This plate closes the front of a servo rotor, a core of steel sheets 105 mm in diameter with three rows of eight magnets, whose corners reach out to radius 50.7. Measured rearward from a 49 mm shaft shoulder, the core begins at 6 mm, and the shaft has a 45.06 mm seat from 1.5 to 5.4 mm. Eight rods, 6.03 mm thick, end in the plate on an 82 mm circle, at 22.5° and every 45°, and must be gripped. Screw heads stand still 2.5 mm in front of the shoulder. The stator bore is 106.2 mm and the speed 4,000 rpm. A shaft keyway at 90° leaves about 50 g mm to correct at this end. The need is 12,000 a year.

Magnetic steel against the magnets' ends would short their flux, so the plate is stainless 304. It is blanked, then turned, drilled, reamed for the rods and ground where it fits the shaft.

At 102 mm diameter it covers the magnets and stays 2.1 mm clear of the stator bore. Its 6 mm thickness fills the space between shoulder and core. The 45 mm bore grips the shaft's seat with 0.06 mm of interference, and 0.5 mm chamfers lead it on. The rod holes are 6 mm, a 0.03 mm press fit, chamfered on the core's side where the rods enter.

Balance is corrected by removing metal from the outer face, so nothing can fly off or reach the screw heads. A hole 7 mm across and 3.3 mm deep, opposite the keyway at radius 45, takes out 1.1 g × 45 = 50 g mm.

The model, in build123d:

```python
"""Front end plate."""

import math
from build123d import *

poles = 8
plate_t = 6
plate_d = 102
rod_r, rod_d = 41, 6
front_plate_bore = 45
balance_at, balance_d, balance_depth = (0, -45), 7, 3.3


def polar(r, angle):
    return r * math.cos(math.radians(angle)), r * math.sin(math.radians(angle))


def around(r, count, first=0):
    return [polar(r, first + 360 * k / count) for k in range(count)]


def lean(height, angle):
    return height * math.tan(math.radians(angle))


rod_spots = around(rod_r, poles, 180 / poles)


def outline(corners, plane=Plane.XZ):
    """A sketch through corners (u, v) or (u, v, radius). On Plane.XZ it is a half section, in r and z."""
    with BuildSketch(plane) as sketch:
        points = [c[:2] for c in corners]
        turn = sum(a[0] * b[1] - b[0] * a[1] for a, b in zip(points, points[1:] + points[:1]))
        Polygon(*(points if turn > 0 else points[::-1]), align=None)
        for u, v, radius in (c for c in corners if len(c) == 3):
            fillet(sketch.vertices().sort_by_distance((u, v, 0))[0], radius)
    return sketch.sketch


def hole(start, way, d, depth, tap=0, tap_depth=0, mouth=0):
    """A drilled hole with its 140 degree point; tap is the thread's size, mouth the size of its chamfer."""
    wide = (tap or d) / 2
    corners = [(0, -1), (wide + mouth, -1), (wide + mouth, 0), (wide, mouth)] if mouth else [(0, -1), (wide, -1)]
    corners += [(wide, tap_depth), (d / 2, tap_depth)] if tap else []
    with BuildPart() as part:
        revolve(outline(corners + [(d / 2, depth), (0, depth + lean(d / 2, 20))]), Axis.Z)
    return Plane(start, z_dir=way) * part.part


BACK = (0, 0, 1)


def washer(d, bore, thick, spots=(), spot_d=0):
    with BuildPart() as part:
        with BuildSketch():
            Circle(d / 2)
            Circle(bore / 2, mode=Mode.SUBTRACT)
            if spots:
                with Locations(*spots):
                    Circle(spot_d / 2, mode=Mode.SUBTRACT)
        extrude(amount=thick)
    return part.part


bore = front_plate_bore
outer_face = 0
inward = BACK

with BuildPart() as part:
    add(washer(plate_d, bore, plate_t))
    chamfer(part.edges().filter_by(GeomType.CIRCLE).sort_by(SortBy.RADIUS)[:2], 0.5)
    add([hole((*at, plate_t - outer_face), Vector(inward) * -1, rod_d, plate_t, mouth=0.4) for at in rod_spots], mode=Mode.SUBTRACT)
    add(hole((*balance_at, outer_face), inward, balance_d, balance_depth), mode=Mode.SUBTRACT)

result = part.part
```
